Design the carrier for two circuit boards in a survey drone's belly. The boards hang below it on 10 mm spacers with M3 screws. With x from the centreline and y aft, the power board's screws are at x −96, −16 and 64, y 100 and 156, and the autopilot's at x 83 and 129, y 103 and 149. The airframe offers four M3 threads from above, at x ±141, y 100 and 134. The loaded carrier has to go up through an opening 302 x 117 mm, centred at x 0, y 147.5. Boards and leads weigh about 0.2 kg and see 4 g, with vibration from five motors. The yearly number is 120.

A flat plate does this job, since every fixing lies in one plane. I use 2 mm phenolic laminate: it insulates, so a loose lead can't short a board on it, and a router with a 3 mm cutter makes the outline and all holes in one clamping. A laser won't do: it chars the resin, and the char on the edges conducts.

At 294 x 70 mm it passes the opening with 4 mm at each end, and it covers all fourteen screws. Their holes are 3.4 mm, which gives M3 some play. The corners are rounded to 8 mm.

Three windows 42 mm wide and a 36 mm round hole take out over a third of the plate where no screw needs it. Two strips, 13 to 15 mm wide, remain beside the windows. With 8 N spread over the 282 mm between supports, they see about 15 MPa. The power board, screwed on at six points, stiffens the middle further.

The model, in CadQuery:

```python
"""Avionics tray."""

import cadquery as cq

TRAY_T = 2
TRAY_Y = 127
TRAY_SIZE = (294, 70)
TRAY_SCREWS = [(x, y) for x in (-141, 141) for y in (100, 134)]
POWER_AT, PILOT_AT = (-16, 128), (106, 126)
POWER_SIZE = (168, 64)
PILOT_SIZE = (54, 54)
BOARD_INSET = 4


def board_holes(size, at=(0, 0)):
    """At the corners, and amid the long sides of a long board."""
    return [(at[0] + i * (size[0] / 2 - BOARD_INSET), at[1] + j * (size[1] / 2 - BOARD_INSET)) for i in ((-1, 0, 1) if size[0] > 100 else (-1, 1)) for j in (-1, 1)]


POWER_SCREWS, PILOT_SCREWS = board_holes(POWER_SIZE, POWER_AT), board_holes(PILOT_SIZE, PILOT_AT)

power_windows = (
    cq.Workplane("XY", origin=(*POWER_AT, 0))
    .rarray(POWER_SIZE[0] / 2 - BOARD_INSET, 1, 2, 1)
    .rect(POWER_SIZE[0] / 2 - 16, POWER_SIZE[1] - 22)
    .extrude(TRAY_T)
    .edges("|Z")
    .fillet(8)
)

side_window = (
    cq.Workplane("XY")
    .center((POWER_SCREWS[0][0] - TRAY_SIZE[0] / 2) / 2 + 2, TRAY_Y)
    .rect(26, POWER_SIZE[1] - 22)
    .extrude(TRAY_T)
    .edges("|Z")
    .fillet(8)
)

tray = (
    cq.Workplane("XY")
    .center(0, TRAY_Y)
    .rect(*TRAY_SIZE)
    .extrude(TRAY_T)
    .edges("|Z")
    .fillet(8)
    .faces(">Z")
    .workplane(origin=(0, 0, TRAY_T))
    .pushPoints(TRAY_SCREWS + POWER_SCREWS + PILOT_SCREWS)
    .hole(2 * 1.7)
    .faces(">Z")
    .workplane(origin=(0, 0, TRAY_T))
    .pushPoints([PILOT_AT])
    .hole(2 * 18)
    .cut(power_windows)
    .cut(side_window)
)

result = tray
```
